- Two of these stand side by side, 80 mm between centres, as the mast of a restaurant robot; 3,000 a year.
- Datum: top of the steel deck on which they are welded.
- Rear face: tray seats welded on, centred 295, 505 and 715 mm up; a foot tube and gusset up to 120 mm.
- Front face: shell rails welded on at 156, 346 and 646 mm; the head's bracket, with M4 screws at 720 and 754 mm.
- A cable trunk 8 mm thick climbs between the pair.
- A lamp board stands 72 mm ahead of the rear face.
- Load on the pair: each tray brings 150 N, 223 mm behind the tubes' middle, and a guest may push the screen, 903 mm up, with 100 N.
- The top tray, which reaches 409 mm behind the tubes' middle, should not visibly sag.
- Inside a housing; coated after welding.

All the bending is fore and aft, so the tube stands with its long side that way: 20 x 40 x 2 mm. The trays make 100 N m at the foot and the push 90. Half of that on about 2,090 mm³ is 45 MPa, far below what S235 bears.

Sag matters more. The pair leans by about 0.17 degrees at the top, which lowers a tray 1.2 mm at 409 mm behind it. That can't be seen, so dearer steel or a thicker wall would gain nothing. At 20 mm wide, the pair keeps 60 mm between them for the cable trunk.

The tube is sawn to 766 mm, which ends 12 mm above the top screw. Two 6 mm holes in the front face, at 720 and 754 mm, take M4 rivet nuts for the head's bracket. Everything else is welded or stuck on, so it needs no other machining.

The model, in build123d:

```python
"""Spine tube."""

from math import radians, tan
from build123d import *

Y = Vector(0, 1, 0)
SIDES = (1, -1)  # left, right
RIVET_NUT = (6, 11)  # M4: hole and length
DECK_Z = 282
THIN = 2
DECK_TOP = DECK_Z + THIN
SPINE = (20, 40)
TUBE_WALL = 2
TUBE_R = 3
SPINE_X = 40
SPINE_TOP = 1050
BRACKET_SCREWS = [(s * SPINE_X, z) for z in (1004, 1038) for s in SIDES]


def peg(point, axis, d, length, draft=0.0):
    """A round boss, pin or hole of diameter d at the point, widening along the axis by the draft angle."""
    plane = Plane(Vector(point), z_dir=axis)
    return Solid.make_cone(d / 2, d / 2 + length * tan(radians(draft)), length, plane) if draft else Solid.make_cylinder(d / 2, length, plane)


def holes(points, axis, d, depth):
    """Round holes that reach depth to either side of the points."""
    return [peg(Vector(p) - axis * depth, axis, d, 2 * depth) for p in points]


SPINE_BORES = [((0, -SPINE[1] / 2, z - DECK_TOP), Y, RIVET_NUT[0]) for x, z in BRACKET_SCREWS if x > 0]
size = SPINE
length = SPINE_TOP - DECK_TOP
bores = SPINE_BORES
wall = TUBE_WALL

with BuildPart() as piece:
    with BuildSketch():
        RectangleRounded(*size, TUBE_R)
        RectangleRounded(size[0] - 2 * wall, size[1] - 2 * wall, TUBE_R - wall, mode=Mode.SUBTRACT)
    extrude(amount=length)
    for point, axis, d in bores:
        add(holes([point], axis, d, wall + 1), mode=Mode.SUBTRACT)

result = piece.part
```
